Each lifting chain of a fork truck ends in an adjustable anchor at both ends. The anchor holds the chain's last links and lets a fitter equalise the two chains.

- Chain: BL534 leaf chain. Its end has two packs of two plates; each pack is 4.8 mm thick and 15 high, and the packs' middles lie 7.5 mm apart. A 5.94 mm pin, 25 long under its head, joins chain and anchor.
- Pull: 7.6 kN at rated load, straight along the anchor, on every lift.
- Seat: a steel plate, 20 or 40 mm thick, with a 17.5 mm hole. A nut 14.8 high goes under it and a lock nut 8 high over it, both M16.
- Take-up: 28 mm, with either plate.
- The links must swing freely on the pin.
- Greasy, indoors.
- 600 a year.

The pull passes from a thin pin into narrow fingers, so the head decides the material: 42CrMo4, turned from tempered bar. The M16 shank sees only 49 MPa.

The head is 22 mm across and 28 high. Two slots of 5.2 mm take the plate packs with 0.4 to spare and leave a 2.3 mm finger between them. That finger supports the pin in the middle and takes about half the pull: 275 MPa of pressure under the pin, and 165 MPa of shear in the 5 mm above the hole. The slots stop 9 mm below the pin, which clears the links' 7.5 mm radius.

The shank is 110 mm long. Unthreaded neck, lock nut, take-up, thick plate and lower nut add up to 5 + 8 + 28 + 40 + 14.8 = 96 mm, so the nut stays full at either end of the adjustment. Turning comes first, then the cross hole and the slots.

CAD program (CadQuery, mm):

```python
"""Chain anchor."""

import cadquery as cq

SIDES = (-1, 1)

ANCHOR = (22, 28, 110, 5.2)  # head's diameter and height, shank's length, slot for two BL534 plates
ANCHOR_SLOTS = [s * (ANCHOR[3] + 2.3) / 2 for s in SIDES]
ANCHOR_ROOT = 11
ANCHOR_PIN_Z = 20

d, high, shank, slot = ANCHOR
anchor = (
    cq.Workplane("XZ")
    .polyline([(0, -shank), (6.5, -shank), (8, 1.5 - shank), (8, 0), (d / 2, 0), (d / 2, high - 1), (d / 2 - 1, high), (0, high)])
    .close()
    .revolve(360, (0, 0, 0), (0, 1, 0))
)
slots = (
    cq.Workplane("XY", origin=(0, 0, ANCHOR_ROOT))
    .pushPoints([(x, 0) for x in ANCHOR_SLOTS])
    .rect(slot, d + 2)
    .extrude(high - ANCHOR_ROOT)
)
pin = cq.Workplane("YZ").center(0, ANCHOR_PIN_Z).circle(6 / 2).extrude(d / 2 + 1, both=True)

result = anchor.cut(slots).cut(pin)
```
